- Passes the drive from a small pinion to a large ring gear in a disc feeder.
- Datum: the top of the thrust washer it runs on, z up.
- Ring gear: 168 teeth, module 0.8, 20°, from z 0 to 4; centre distance 81.6.
- Pinion: 12 teeth, shifted by +0.3 module, from z 0 to 5; centre distance 19.44, on the side opposite the ring's axis.
- Pin: 4 mm steel, fixed, with a 6 mm head whose underside is at z 9.2.
- Tooth load 20 N, 38 N at the motor's current limit, at about 33 rpm and for one second a disc. Greased, indoors.
- 3,000 a year.

The two centre distances leave one tooth count: 81.6 = 0.4 × (168 + 36), so it has 36 teeth and a 28.8 mm pitch circle.

The load allows plastic. With a 4 mm face and a form factor of 0.38, a tooth sees 38 / (4 × 0.8 × 0.38) = 31 MPa at the current limit, which acetal bears for short spells. It also runs well on a steel pin, so no bush is needed, and moulding gives the teeth at no extra cost.

Both meshes push the pin the same way, up to 76 N together. The hub is therefore 8.7 mm tall, more than twice the face, which keeps the gear from tilting. It leaves 0.5 mm of play under the pin's head. The pressure in the bore averages 76 / (4 × 8.3) = 2.3 MPa, but it is not even, as the teeth push at z 2 and the bore bears from z 0.4, above its chamfer. The lowest 3 × 1.6 = 4.8 mm carry nearly all, with a peak of 2 × 76 / (4 × 4.8) = 8 MPa at the lower end. Greased acetal bears that at 7 mm/s and for a second at a time.

The bore is 4.2 mm. Between rim and hub the web is only 2 mm thick, like the rim, so the gear cools evenly and stays round.

The part in build123d (millimetres):

```python
"""Idler."""

from functools import cache
from math import acos, cos, degrees, pi, radians, sin, tan
from build123d import *

WALL = 2.5
THIN = 2.0
LEAST_DRAFT = 0.6
LEAD_IN = 0.4
SIDES = (1, -1)
PLATE_TOP_Z = 144
PIN_D = 4
RUN = 0.2
END_PLAY = 0.5
MODULE, BACKLASH = 0.8, 0.1
IDLER_TEETH = 36
FEEDER_Z, WASHER_T, GEAR_W, HUB_D = PLATE_TOP_Z + WALL, 0.8, 4, 7.4
GEAR_Z = FEEDER_Z + WASHER_T
FEED_PIN_Z = 140.5
IDLER_PIN_L = 16


def slope(angle):
    return tan(radians(angle))


def polar(radius, angle, about=(0, 0)):
    return (about[0] + radius * cos(radians(angle)), about[1] + radius * sin(radians(angle)))


def post(at, root, tip, d, draft=LEAST_DRAFT, on=Plane.XY):
    """A round boss or core pin square to a plane: d across at its tip, growing toward its root."""
    place, length = Plane(on.from_local_coords((*at, tip)), on.x_dir, on.z_dir * (1 if root > tip else -1)), abs(root - tip)
    return Solid.make_cone(d / 2, d / 2 + length * slope(draft), length, place) if draft else Solid.make_cylinder(d / 2, length, place)


def bore(at, mouth, end, d, on=Plane.XY, lead=LEAD_IN):
    """A straight hole with a lead-in chamfer at its mouth."""
    return post(at, mouth, end, d, 0, on).fuse(post(at, mouth, mouth + (lead if end > mouth else -lead), d, 45, on))


def gear(teeth, phase=0.0, shift=0.0):
    """A 20 degree involute outline with a tooth at the angle phase."""
    pitch = MODULE * teeth / 2
    base_r, tip, root = pitch * cos(radians(20)), pitch + MODULE * (1 + shift), pitch - MODULE * (1.25 - shift)
    involute = lambda r: tan(acos(base_r / r)) - acos(base_r / r)
    thick = pi * MODULE / 2 + 2 * shift * MODULE * slope(20) - BACKLASH
    half = lambda r: degrees(thick / (2 * pitch) + involute(pitch) - involute(max(r, base_r)))
    start = max(base_r, root)
    edges = []
    for k in range(teeth):
        point = lambda r, way, k=k: polar(r, phase + 360 * k / teeth + way * half(r))
        for way in SIDES:
            edges.append(Edge.make_three_point_arc(*(point(r, way) for r in (start, (start + tip) / 2, tip))))
            if root < start:
                edges.append(Edge.make_line(point(root, way), point(start, way)))
        edges += [Edge.make_line(point(tip, -1), point(tip, 1)), Edge.make_line(point(root, 1), point(root, -1, k + 1))]
    face = Face(Wire(edges))
    return face if face.normal_at().Z > 0 else -face


@cache
def make_idler():
    top = FEED_PIN_Z + IDLER_PIN_L - GEAR_Z - END_PLAY
    with BuildPart() as wheel:
        with BuildSketch():
            add(gear(IDLER_TEETH))
        extrude(amount=GEAR_W)
        add(post((0, 0), GEAR_W, THIN, MODULE * (IDLER_TEETH - 8), 2), mode=Mode.SUBTRACT)
        add(post((0, 0), THIN, top, HUB_D))
        add(bore((0, 0), 0, top, PIN_D + RUN), mode=Mode.SUBTRACT)
    return wheel.part


result = make_idler()
```
